A nitrogen cylinder helps a palletizing arm carry its weight. This part closes the end where the rod comes out; 300 a year.

Depths run from the barrel's end face inward.

- Barrel: 100 outside, 80 bore, with an internal thread M85 × 2 over the first 24 mm and a relief behind it, so the bore begins at 28 mm.
- Rod: 45 mm, chromed, sliding up to 0.3 m/s.
- Bought parts to house: two rod seals 45 × 55 × 7, a wiper 45 × 53 × 6 and a bush 45 × 50 × 30.
- Gas: 140 to 270 bar; a disc bursts at 350.
- 60 cm³ of oil lies against this end, which is the low one.
- A bellows cuff, 16 mm long, grips the rim of this part and the end of the barrel, so nothing may stand out beyond 100 mm.
- The charge should last for years, and site fitters must be able to open the cylinder. Its other end has a gauge, and a valve through which the gas is let out.

At 350 bar the gas pushes on the ring between bore and rod: 3,436 mm² × 35 = 120 kN. The M85 × 2 thread engages over 18 mm, which gives about 50 MPa of shear, so turned C45 is ample.

The bush lies innermost, where the oil wets it and where it guides the rod before the seals. Next come the two seals, with a ring-shaped oil pocket between them so that the outer one doesn't run dry. The wiper sits at the mouth.

Beyond the thread, a groove holds a 3 mm O-ring against the barrel's bore. It is 5.6 wide, because a 1.4 mm back-up ring lies on the side away from the gas and keeps the O-ring out of the gap.

The flange is 10 thick and flush with the barrel, so the bellows slides over. Two 8 mm holes in its face take a pin spanner; flats would spoil the round seat under the bellows.

Nobody may turn this part until the gas has been let out through the valve, the gauge reads zero and nothing more comes out: even at 140 bar, 48 kN pushes on it. A plain face wouldn't warn of this, so "LET GAS OUT FIRST" is stamped 5 mm high and 0.3 deep in the outer face between the spanner holes, where a fitter sees it once the bellows is off.

The model, in CadQuery:

```python
"""Balancer gland."""

import math
import cadquery as cq

LEAD = 0.8  # lead-in chamfers
SLIP = 0.03
DOWN = (0, 0, -1)


def polar(radius, angle, centre=(0, 0)):
    return (centre[0] + radius * math.cos(math.radians(angle)), centre[1] + radius * math.sin(math.radians(angle)))


def turned(point, angle, origin=(0, 0)):
    return polar(point[1], angle + 90, polar(point[0], angle, origin))


def section(*corners):
    """Corners (diameter, height) or (diameter, height, chamfer) of a turned piece, as corners (radius, height)."""
    points = [cq.Vector(c[0] / 2, c[1]) for c in corners]
    ends = []
    for k, (corner, here) in enumerate(zip(corners, points)):
        if len(corner) > 2:
            ends += [here + (other - here).normalized() * corner[2] for other in (points[k - 1], points[(k + 1) % len(points)])]
        else:
            ends.append(here)
    return [(p.x, p.y) for p in ends]


def cord_groove(diameter, middle, cord, backed=0):
    """The groove for an O-ring on a pilot, which squeezes it by a fifth. backed: the width of a back-up ring below it."""
    floor, low, high = diameter - 1.6 * cord, middle - 0.7 * cord - backed, middle + 0.7 * cord
    return [(diameter - SLIP, low), (floor, low), (floor, high), (diameter - SLIP, high)]


ROD_SEAL = (45, 55, 7)
ROD_WIPER = (45, 53, 6)
BALANCER_BUSH = (45, 50, 30)
BARREL_OUTSIDE = 100
BARREL_BORE = 80
BARREL_SCREW = (85, 2, 22)  # diameter, pitch and end of the thread
BARREL_CORD = 3
GLAND_FLANGE = 10
GLAND_LENGTH = 62
PLUG_GROOVE = 35
BACKUP_RING = 1.4  # its width: it lies behind the O-ring, on the side away from the gas, and bridges the gap to the bore
GLAND_SEALS, GLAND_OIL = (1, 20), (54, 12, 17)  # the grooves of both seals, and the ring of oil between them


def barrel_plug(flange, length):
    """The outside of the gland; heights run from the barrel's end inward."""
    d, pitch, end = BARREL_SCREW
    relief, start = d - 1.6 * pitch, 2 * pitch
    return [(BARREL_OUTSIDE, -flange, 1), (BARREL_OUTSIDE, 0), (relief, 0), (relief, start), (d, start), (d, end, 1.5),
            (BARREL_BORE - SLIP, end), *cord_groove(BARREL_BORE, PLUG_GROOVE, BARREL_CORD, BACKUP_RING), (BARREL_BORE - SLIP, length, 1.5)]


GLAND_WAY, GLAND_SEAT = ROD_SEAL[0] + 0.4, GLAND_LENGTH - BALANCER_BUSH[2]
GLAND_GROOVES = [(ROD_SEAL[1], GLAND_SEALS[0], GLAND_SEALS[0] + ROD_SEAL[2] + 1), GLAND_OIL, (ROD_SEAL[1], GLAND_SEALS[1], GLAND_SEALS[1] + ROD_SEAL[2] + 1)]
GLAND_SECTION = section((GLAND_WAY, ROD_WIPER[2] - GLAND_FLANGE), (ROD_WIPER[1], ROD_WIPER[2] - GLAND_FLANGE), (ROD_WIPER[1], -GLAND_FLANGE, 0.5), *barrel_plug(GLAND_FLANGE, GLAND_LENGTH),
                        (BALANCER_BUSH[1], GLAND_LENGTH, LEAD), (BALANCER_BUSH[1], GLAND_SEAT), (GLAND_WAY, GLAND_SEAT),
                        *[corner for d, low, high in reversed(GLAND_GROOVES) for corner in ((GLAND_WAY, high), (d, high), (d, low), (GLAND_WAY, low))])

WARNING, WARNING_AZIMUTH = "LET GAS OUT FIRST", 45  # midway between the spanner holes, as the outer face is seen from outside
LETTER, LETTER_STROKE, LETTER_DEPTH = (3.4, 5), 0.6, 0.3  # width and height of each stamp, its line's width and its depth
LETTER_RADIUS, LETTER_STEP = 38, 8  # to the letters' middle, and degrees from one to the next
# Each letter's lines, through points that are numbered as on a keypad: 7 is its top left corner, 3 its bottom right. They need no font
STROKES = {"A": "14863 46", "E": "9713 46", "F": "971 46", "G": "971365", "I": "82", "L": "713", "O": "79317", "R": "17964 53", "S": "974631", "T": "79 82", "U": "7139"}


def stamped(text, middle):
    """A sketch of capitals that read clockwise round a face, with their feet toward its centre. middle: the azimuth of the text's middle."""
    across, up = [(size - LETTER_STROKE) / 2 for size in LETTER]
    letters = cq.Sketch()
    for k, letter in enumerate(text):
        azimuth = middle + LETTER_STEP * ((len(text) - 1) / 2 - k)
        for line in STROKES.get(letter, "").split():
            ends = [turned((LETTER_RADIUS + ((int(n) - 1) // 3 - 1) * up, (1 - (int(n) - 1) % 3) * across), azimuth) for n in line]
            for (x1, y1), (x2, y2) in zip(ends, ends[1:]):
                letters = letters.push([((x1 + x2) / 2, (y1 + y2) / 2)]).rect(
                    math.dist((x1, y1), (x2, y2)) + LETTER_STROKE, LETTER_STROKE, math.degrees(math.atan2(y2 - y1, x2 - x1)))
    return letters.reset().clean()


def make_balancer_gland():
    body = cq.Workplane("XZ").polyline(GLAND_SECTION).close().revolve(360, (0, 0, 0), (0, 1, 0))
    spanner_holes = (
        cq.Workplane("XY", origin=(0, 0, -GLAND_FLANGE))
        .pushPoints([polar(41, angle) for angle in (45, 225)])
        .circle(8 / 2)
        .extrude(6)
    )
    outer_face = cq.Plane(origin=(0, 0, -GLAND_FLANGE), xDir=(1, 0, 0), normal=DOWN)
    letters = cq.Workplane(outer_face).placeSketch(stamped(WARNING, WARNING_AZIMUTH)).extrude(-LETTER_DEPTH)
    return body.cut(spanner_holes).cut(letters)


result = make_balancer_gland()
```
